This plate is the floor of a spraying drone's centre frame. We need 500 a year, cheaply, at no more than 0.6 kg each. Datum: aircraft centre, x to the right as seen from the front, y to the rear.

- Four arm tubes lie above it on the 45° diagonals. Each has clamps at radius 95 and 150 mm, with M4 screws 24 mm either side of the tube's line. In flight the outer clamp pulls up with 2.0 kN and the inner pushes down with 1.8 kN. Together they also pull the plate outward along the diagonal with 2 kN. Their feet are 14 mm long along the tube, and a 2 mm upper plate is screwed on top of them, 49 mm above this one.
- Leg sockets, M4: (±127.4, ±70), (±103.4, ±63), (±103.4, ±77).
- Circuit board, M3: (±54, 0), (±24, -54), (0, 54).
- Belly cover, 3.5 mm screws: (±102, ±32), (±56, ±116).
- Cable bushes for 24 mm holes: (-35, 110), (0, 110), (80, 10).
- Foam seals press from below over x 89 to 143.5, y 50.5 to 98, with corners rounded to 10 mm, in all four quadrants.
- Posts of 14 mm pass at (±128, ±20).

Stay within 146 mm of both axes. The belly cover's wall comes closer at front and rear, to y = ±136 where x is within ±64, and the tubes' grommets come to 170 mm from the centre on the diagonals. Expect damp air.

Everything here is a hole pattern in one plane, so the plate is cut from flat sheet and needs no tool. It is of aluminium 7075-T6, anodised against damp. Carbon sheet would be lighter, but at 3 mm the aluminium weighs about 0.56 kg, inside the limit, and costs less.

The outer clamp's 2.0 kN hangs on two M4 screws. Each 7.6 mm head bears on about 29 mm² round its 4.5 mm hole, so the pull alone adds 34 MPa there. The outward pull crosses more than 80 mm of metal, at under 9 MPa.

Bending is worse. The upper plate keeps the clamps upright, but the 2.0 kN must cross the 41 mm of sheet between their feet. That makes 41 N·m at each foot, or 260 MPa in a section 105 mm wide and 3 mm thick. 6061-T6 yields at 240 MPa, so it would be too weak by 8%, before any margin; the upper plate's share, about a sixth, would barely bring it under. At 4 mm it would hold, but weigh 0.71 kg. So the sheet is 7075-T6, which yields at about 470 MPa. It is cut by water jet, as a laser leaves fine cracks in its edges, and is anodised after cutting, as it stands damp less well than 6061.

The same bending levers on the outer clamp's screws. The 2.0 kN acts midway between the clamps, 27.5 mm from these screws, while the foot's far edge lies only 7 mm beyond them. That makes 2.0 × 34.5 / 7 = 9.9 kN, or 4.9 kN a screw, and 167 MPa under each head. The stainless M4 screws as drawn yield at about 4 kN, so they are too weak, even with the upper plate's share. They must change to steel of class 10.9, zinc-flake coated against damp, which with these button heads breaks at 7.3 kN.

With the foot levered so, the sheet bends most at these screws: 2.0 × 27.5 = 55 N·m in the 87 mm of metal beside their holes, or 420 MPa. That is still under the yield of 7075-T6, and the upper plate's share brings it down to 350 MPa.

The outline follows the neighbours. Four corner lobes reach x = 144 mm, so that the leg seals have metal over them. Between the lobes the sides draw in to x = 114 mm, which leaves 7 mm to the posts. Front and rear edges lie at y = 130 mm between the lobes. Outline corners are rounded to 8 mm.

Screw holes are 4.5 mm for M4, 3.4 mm for M3 and 3.8 mm for the cover's screws.

The model, in CadQuery:

```python
"""Lower plate. Its underside lies on z = 0 here; the heights below are from the ground."""

import math
import cadquery as cq

ARM_Z = 520  # height of all tube axes
DIAGONALS = (225, 315, 45, 135)
CLAMP_R = (95, 150)
CLAMP_PITCH = 48
SADDLE_H = 23
LOWER_T = 3  # 7075-T6 sheet; 6061-T6 would yield at the outer clamps' screws
DECK_Z = ARM_Z - SADDLE_H  # top of the lower plate
UNDER_Z = DECK_Z - LOWER_T
LOWER_PLAN = [(64, -130), (92, -144), (144, -92), (144, -49), (114, -36), (114, 36), (144, 49), (144, 92), (92, 144), (64, 130)]
GLANDS, GLAND_WINDOW = [(-35, 110), (0, 110), (80, 10)], 24  # for plus, minus, and the leads of pump and radar
BOARD_HOLES = [(54, 0), (-54, 0), (24, -54), (-24, -54), (0, 54)]
BELLY_BOSSES = [(sx * x, sy * y) for x, y in ((102, 32), (56, 116)) for sx in (-1, 1) for sy in (-1, 1)]
TRACK = 556
SKID_Z = 15
LEG_Y = 70
SPLAY = 18
LEG_TOP = (UNDER_Z - SKID_Z) / math.cos(math.radians(SPLAY))  # along the leg, to the lower plate
LEG_SCREWS = [(5, 0), (-19, -7), (-19, 7)]  # outward and sideways from the leg's axis


def sin(a):
    return math.sin(math.radians(a))


def cos(a):
    return math.cos(math.radians(a))


def both_sides(half):
    """A whole outline from its right half."""
    return half + [(-x, y) for x, y in half[::-1]]


CLAMP_HOLES = [
    (r * cos(a) - y * sin(a), r * sin(a) + y * cos(a))
    for a in DIAGONALS
    for r in CLAMP_R
    for y in (-CLAMP_PITCH / 2, CLAMP_PITCH / 2)
]
LEG_X = TRACK / 2 - LEG_TOP * sin(SPLAY)
LEG_CORNERS = [(-1, -1), (1, -1), (1, 1), (-1, 1)]
LEG_HOLES = [(sx * (LEG_X + out), sy * LEG_Y + side) for sx, sy in LEG_CORNERS for out, side in LEG_SCREWS]
LOWER_HOLES = {4.5: CLAMP_HOLES + LEG_HOLES, 3.4: BOARD_HOLES, 3.8: BELLY_BOSSES, GLAND_WINDOW: GLANDS}

plate = cq.Workplane("XY").polyline(both_sides(LOWER_PLAN)).close().extrude(LOWER_T).edges("|Z").fillet(8)
for d, places in LOWER_HOLES.items():
    plate = plate.faces(">Z").workplane(origin=(0, 0, 0)).pushPoints(places).hole(d)

result = plate
```
